On the swivelling head of a robot arm, a cable bundle comes up out of a pipe and later leaves for the next link; it must be held at both places. Take the pipe's axis at deck level as zero. A clamp for the 20 mm bundle belongs on the axis, about 43 mm above the deck; its seat lies 12 mm from the bundle's middle. A second clamp, for 17 mm, sits on a face at y = −197 that looks toward the axis, 89 mm up and leaning 35°, the cable's upper end toward +x. Both clamps have screws M4, 38 mm apart. The deck has two M8 threads at x = ±16, y = −104. The pipe's rim is 57 mm across and 4 mm high. A motor fills the space beyond x = −31.5, and from y = −66 outward a trunnion bracket stands on the deck beyond x = −29. The flat deck ends at x = 29, and toward −y about 130 mm from the axis. The cables weigh under 10 N, but the head starts and stops hard, hanging or upright. We need 150 a year.

Both clamps hang on the same two M8 screws, so one strip can serve them. It is laser cut from 4.76 mm S235, 56 mm wide to fit between trunnion bracket and deck edge with 1 mm to spare on each side, and bent three times with a 5 mm inside radius. That thickness also holds the M4 threads directly, so no nuts are needed behind the clamps.

The foot lies flat on the deck as far as the deck goes; its last 65 mm or so before the far upright stand free. Toward the pipe the strip doesn't turn up at once: it climbs at 45° over a 30 mm ramp, then stands upright. The ramp passes about 6 mm above the edge of the pipe's rim, and the post's face ends 12 mm from the axis, where the clamp needs it.

At the other end a 90° bend makes an upright 111 mm high, whose inner face lies at y = −197. Its two threads are set at 35°, so the clamp follows the cable's lean. Both uprights rise from the same side of the sheet, so every bend goes the same way.

The part in FreeCAD (millimetres):

```python
"""Cable bracket.

Drawn with the post lying flat. The origin is the middle of the post's free edge, on the face toward the pipe's axis:
x = 0, y = -12, 55 above the deck in the brief's terms. Here x runs down the post to the deck, y is the brief's x,
and z points away from the pipe's axis, along the brief's -y.
HEAD_DECK and the height in HEAD_SADDLE count from the robot's mounting face, 236 below the deck.
"""

import math
import FreeCAD as App
import Part
from FreeCAD import Vector

CLEARANCE = {3: 3.4, 4: 4.5, 5: 5.5, 6: 6.6, 8: 9, 10: 11, 12: 13.5, 16: 18}
PLATE = 4.76
SHEET_CORNER = 3
HEAD_DECK = 236
BRACKET_X, BRACKET_PITCH, BRACKET_Y = 0, 32, 104
SADDLE_PITCH = 38
SADDLE_FOOT = 2
SADDLE_THREAD = 4
BASE_BUNDLE = 20
HEAD_SADDLE, HEAD_SADDLE_LEAN = (BRACKET_X, -197, 325), 35
PIPE_POST = 24
PIPE_RAMP = 30


def polar(r, angle):
    return r * math.cos(math.radians(angle)), r * math.sin(math.radians(angle))


def pair(pitch, angle=0, x=0, y=0):
    return [(x + u, y + v) for u, v in (polar(pitch / 2, angle), polar(-pitch / 2, angle))]


def saddle_height(bundle):
    return bundle / 2 + SADDLE_FOOT


PLATE_BEND = PLATE + 5
BRACKET_HEEL = BRACKET_Y - saddle_height(BASE_BUNDLE) - PLATE_BEND - PIPE_RAMP / math.sqrt(2)
WIDTH = 56
LEGS = (PIPE_POST, PIPE_RAMP, BRACKET_HEEL - HEAD_SADDLE[1] - BRACKET_Y - 5, HEAD_SADDLE[2] - HEAD_DECK + 22 - PLATE_BEND)
ANGLES = (45, 45, 90)


def leg_places():
    """Where each flat leg of a folded piece starts: x runs along it, z through the sheet."""
    places = [App.Placement()]
    for length, angle in zip(LEGS, ANGLES):
        bend = App.Placement(Vector(length, 0, 0), App.Rotation(Vector(0, 1, 0), -angle), Vector(0, 0, PLATE_BEND))
        places.append(places[-1] * bend)
    return places


def sheet_face(places, z):
    """The lines and arcs of one face of the sheet, seen from the side, at height z in the legs' frames."""
    edges = []
    r = PLATE_BEND - z
    for i, (place, length) in enumerate(zip(places, LEGS)):
        start = place.multVec(Vector(0, -WIDTH / 2, z))
        end = place.multVec(Vector(length, -WIDTH / 2, z))
        edges.append(Part.LineSegment(start, end).toShape())
        if i < len(ANGLES):
            u, v = polar(r, ANGLES[i] / 2)
            middle = place.multVec(Vector(length + v, -WIDTH / 2, PLATE_BEND - u))
            following = places[i + 1].multVec(Vector(0, -WIDTH / 2, z))
            edges.append(Part.Arc(end, middle, following).toShape())
    return edges


def holes(place, points, d):
    """Drills through the sheet of the leg at place."""
    return [Part.makeCylinder(d / 2, PLATE + 2, Vector(x, y, -1)).transformed(place.toMatrix()) for x, y in points]


places = leg_places()

# folded sheet
edges = sheet_face(places, 0) + sheet_face(places, PLATE)
for place, x in ((places[0], 0), (places[-1], LEGS[-1])):
    edges.append(Part.LineSegment(place.multVec(Vector(x, -WIDTH / 2, 0)), place.multVec(Vector(x, -WIDTH / 2, PLATE))).toShape())
profile = Part.Face(Part.Wire(Part.sortEdges(edges)[0]))
bracket = profile.extrude(Vector(0, WIDTH, 0))

# corners of the two free ends: the only edges as long as the sheet is thick
bracket = bracket.makeFillet(SHEET_CORNER, [e for e in bracket.Edges if abs(e.Length - PLATE) < 1e-4])

# bolt holes, then the tapped holes of the pipe saddle and the head saddle
head_saddle_x = HEAD_SADDLE[2] - HEAD_DECK - PLATE_BEND
bracket = bracket.cut(
    holes(places[2], pair(BRACKET_PITCH, 90, BRACKET_HEEL), CLEARANCE[8])
    + holes(places[0], pair(SADDLE_PITCH, 90, PIPE_POST / 2), SADDLE_THREAD)
    + holes(places[3], pair(SADDLE_PITCH, 90 + HEAD_SADDLE_LEAN, head_saddle_x), SADDLE_THREAD)
)

result = bracket
Part.show(result)
```
